Wall between a cabinet's wet left bay and its dry electrical bay. Datum: left face, front lower corner; x right, y back, z up.

- Stands on a deck; the cover lies at z = 330.
- Left: a chamber's support plate joins at y = 39 to 284 and brings down 130 N.
- Right: control board on six 4.2 mm standoffs, y = 254, 344, 464; z = 175, 265.
- Facing back at y = 523.5: mains inlet, 28 x 48 opening at x = 41.5, z = 70; breaker, 13.6 x 27.2 at 41.5, 145; computer 40 wide, 18 x 60 opening at 51.5, 267, M3 screws 44 above and below.
- Facing forward at y = 0: panel screws at x = 13, z = 16 and 312; 10 mm release socket at 18, 280.
- A door latch turns about x = 36.5, z = 160. Its 18 mm washer passes beside the wall's front edge; its cam, 30 mm long, grips behind.
- Grommets in 32 mm holes: (y, z) = (379, 120), (149, 270), (374, 298).
- 600 a year.

One folded sheet can be wall, socket panel and door stop at once. The partition is 1.5 mm DC01, laser-cut so that all its openings come in one setting, folded, and powder coated with the welded cabinet.

All four flanges point right, into the dry bay. The left face stays flat for the chamber's plate, whose 130 N is only 130 / (245 x 1.5) = 0.4 MPa in the wall.

- **Rear flange, 75 mm:** the computer's far side lies at x = 71.5, so it is backed across its full width with 3.5 mm to spare.
- **Front flange, 27 mm:** it ends 9.5 mm from the latch's axis, and the washer needs 9 mm. The cam still grips 20.5 mm behind it.
- **Top and bottom flanges, 20 mm:** the lower one is welded to the deck, and the upper one stiffens the free edge.

Apart from the cable, hose and mounting holes the wall is closed, which keeps wet parts away from the mains.

CAD program (CadQuery, mm):

```python
"""Partition, drawn in the cabinet's coordinates: the brief's datum lies at (353.5, 21, 760)."""

import cadquery as cq

W, D, T = 710, 550, 1.5
TOP_Z, FRONT, BACK = 1090, 21, D - T
DECK_Z = 760
GAP = 3
SPLIT = (W - GAP) / 2
PILOT = 3.3
PANEL_SCREWS = [(SPLIT + 13, z) for z in (776, 1072)]
BOARD = (220, 100)
BOARD_AT = (270, 930)
BOARD_HOLES = [(x, y) for x in (5, 95, BOARD[0] - 5) for y in (5, BOARD[1] - 5)]
REAR = BACK - 4
INLET_AT, INLET_CUT = (395, 830), (28, 48)  # IEC 60320 C14
BREAKER_AT, BREAKER_CUT = (INLET_AT[0], 905), (13.6, 27.2)
COMPUTER_AT = (405, 1027)
COMPUTER_CUT = (18, 60)
COMPUTER_SCREWS = [(0, z) for z in (-44, 44)]
REAR_PORTS = [(INLET_AT, INLET_CUT), (BREAKER_AT, BREAKER_CUT), (COMPUTER_AT, COMPUTER_CUT)]
RELEASE_AT = (371.5, 1040)
GROMMET_D = 32
WALL_GROMMETS = [(400, 880), (170, 1030), (395, 1058)]

FORE_FLANGE, AFT_FLANGE, END_FLANGE = 27, 75, 20  # outside heights
ZONE = 2 * T  # outside bend radius
LAP = T + 0.2  # the end flanges stop short of the fore and aft ones


def block(a, b):
    """A box between two corners."""
    return cq.Workplane("XY", origin=a).box(*(q - p for p, q in zip(a, b)), centered=False)


# Wall with its fore and aft bends
x_end = SPLIT + END_FLANGE
z0, z1 = DECK_Z + ZONE, TOP_Z - ZONE
wall = (
    block((SPLIT, FRONT, z0), (x_end, REAR, z1))
    .edges("|Z and <X").fillet(ZONE)
    .cut(
        block((SPLIT + T, FRONT + T, z0), (x_end, REAR - T, z1))
        .edges("|Z and <X").fillet(T)
    )
)

# Wall with its lower and upper bends
y0, y1 = FRONT + ZONE, REAR - ZONE
ends = (
    block((SPLIT, y0, DECK_Z), (x_end, y1, TOP_Z))
    .edges("|Y and <X").fillet(ZONE)
    .cut(
        block((SPLIT + T, y0, DECK_Z + T), (x_end, y1, TOP_Z - T))
        .edges("|Y and <X").fillet(T)
    )
)

# Flanges
x0 = SPLIT + ZONE
result = (
    wall.union(ends)
    .union(block((x0, FRONT, DECK_Z), (SPLIT + FORE_FLANGE, FRONT + T, TOP_Z)))
    .union(block((x0, REAR - T, DECK_Z), (SPLIT + AFT_FLANGE, REAR, TOP_Z)))
    .union(block((x0, FRONT + LAP, DECK_Z), (x_end, REAR - LAP, DECK_Z + T)))
    .union(block((x0, FRONT + LAP, TOP_Z - T), (x_end, REAR - LAP, TOP_Z)))
)

# Holes in the front flange
front = cq.Workplane("XZ", origin=(0, FRONT, 0))
result = result.cut(front.pushPoints(PANEL_SCREWS).circle(PILOT / 2).extrude(4, both=True))
result = result.cut(front.pushPoints([RELEASE_AT]).circle(10.2 / 2).extrude(4, both=True))

# Holes in the wall
side = cq.Workplane("YZ", origin=(SPLIT, 0, 0))
board_points = [(BOARD_AT[0] + x, BOARD_AT[1] + y) for x, y in BOARD_HOLES]
result = result.cut(side.pushPoints(board_points).circle(4.2 / 2).extrude(4, both=True))
result = result.cut(side.pushPoints(WALL_GROMMETS).circle(GROMMET_D / 2).extrude(4, both=True))

# Holes and ports in the rear flange
rear = cq.Workplane("XZ", origin=(0, REAR, 0))
computer_points = [(COMPUTER_AT[0] + x, COMPUTER_AT[1] + z) for x, z in COMPUTER_SCREWS]
result = result.cut(rear.pushPoints(computer_points).circle(3.6 / 2).extrude(4, both=True))
for at, (w, h) in REAR_PORTS:
    result = result.cut(rear.pushPoints([at]).rect(w, h).extrude(4, both=True))
```
